Grease must stay around a robot's traverse pinion, which turns at up to 1,270 rpm against an open rack, and a fitter must be able to refill it with a grease gun from the left through an M6 nipple. Taking the pinion's axis and the carriage's underside as datum, the pinion is 64 mm over its teeth, which lie 12 to 34 mm down; it comes in from above through a 70 mm hole and shifts up to 1.5 mm either way when its play is set. Rack tips run 28 mm behind the axis, the rack's seat lies 36 mm down and starts 2.6 mm behind the axis, the beam's bare top in front of the seat lies 45.3 mm down, a guide block stands 43 mm in front, and the carriage offers M5 threads at x = ±46, y = -30 and +14 mm (rack side positive); 120 a year, in dusty air.

This is a wall round the pinion, with no pressure to hold. I mill it from 6061 as a block of 112 x 65 x 41 mm and anodise it.

The 70 mm bore continues the carriage's hole, so the pinion can be lowered in with its drive. It leaves 3 mm round the teeth, enough for the 1.5 mm adjustment. The block ends 24 mm behind the axis, which cuts the bore open toward the rack and stays 4 mm clear of its tips. In front a 6 mm wall remains, 2 mm from the guide block.

Behind the axis there is no room for a floor: the teeth reach 34 mm down and the seat is only 2 mm lower, so the block ends level with the teeth. Some grease will escape there. In front of the axis the beam lies 11.3 mm below the teeth, and a block that ended level with them would let its grease drop out. There the block reaches 41 mm down, with a 4 mm floor, which clears the teeth by 3 mm, the head of the pinion's end screw by 2 mm and the beam by 4.3 mm. This deeper half stops at the axis, 2.6 mm short of the seat, and some grease will escape through that gap too.

The nipple's passage enters from the left, 17 mm down, and opens at the height of the teeth. Four M5 screws go in from below, their heads sunk 12 mm behind the axis and 19 mm in front.

CAD program (CadQuery, mm):

```python
"""Grease chamber."""

import cadquery as cq

SIDES = (-1, 1)
PITCH = {3: 0.5, 4: 0.7, 5: 0.8, 6: 1, 8: 1.25, 10: 1.5, 12: 1.75, 14: 2, 16: 2}  # ISO 261, coarse
CLEAR = {3: 3.4, 4: 4.5, 5: 5.5, 6: 6.6, 8: 9, 16: 17.5}  # ISO 273, medium
HEAD_BORE = {4: 7.9, 5: 9.5, 6: 11, 8: 14.5}
CHAMBER, CHAMBER_H, CHAMBER_R, CHAMBER_HOLES = (-56, 56, -41, 24), 34, 35, [(s * 46, y) for s in SIDES for y in (-30, 14)]
CHAMBER_DEEP, CHAMBER_FLOOR = 41, 4  # in front of the pinion's axis, where the beam lies lower than the rack's seat
NIPPLE_AT = (-8, -17)

x0, x1, y0, y1 = CHAMBER
top = cq.Workplane("XY")
bottom = cq.Workplane("XY", origin=(0, 0, -CHAMBER_DEEP))
side = cq.Workplane("YZ", origin=(x0, 0, 0))

chamber = (
    bottom.box(x1 - x0, y1 - y0, CHAMBER_DEEP, centered=False)
    .translate((x0, y0, 0))
    .edges("|Z")
    .fillet(4)
)

# clears the rack's seat
seat = (
    bottom.box(x1 - x0 + 2, y1 + 1, CHAMBER_DEEP - CHAMBER_H, centered=False)
    .translate((x0 - 1, 0, 0))
)
chamber = chamber.cut(seat)

# goes right through behind the axis
chamber = chamber.copyWorkplane(top).circle(CHAMBER_R).cutBlind(-(CHAMBER_DEEP - CHAMBER_FLOOR))

# all heads bear at one height: behind the axis they are sunk 12
chamber = (
    chamber.copyWorkplane(bottom)
    .pushPoints(CHAMBER_HOLES)
    .circle(CLEAR[5] / 2)
    .cutBlind(CHAMBER_DEEP)
    .copyWorkplane(bottom)
    .pushPoints(CHAMBER_HOLES)
    .circle(HEAD_BORE[5] / 2)
    .cutBlind(19)
)

chamber = (
    chamber.copyWorkplane(side)
    .pushPoints([NIPPLE_AT])
    .circle(6 / 2)
    .cutBlind(8)
    .copyWorkplane(side)
    .pushPoints([NIPPLE_AT])
    .circle((6 - PITCH[6]) / 2)
    .cutBlind(26)
)

result = chamber
```
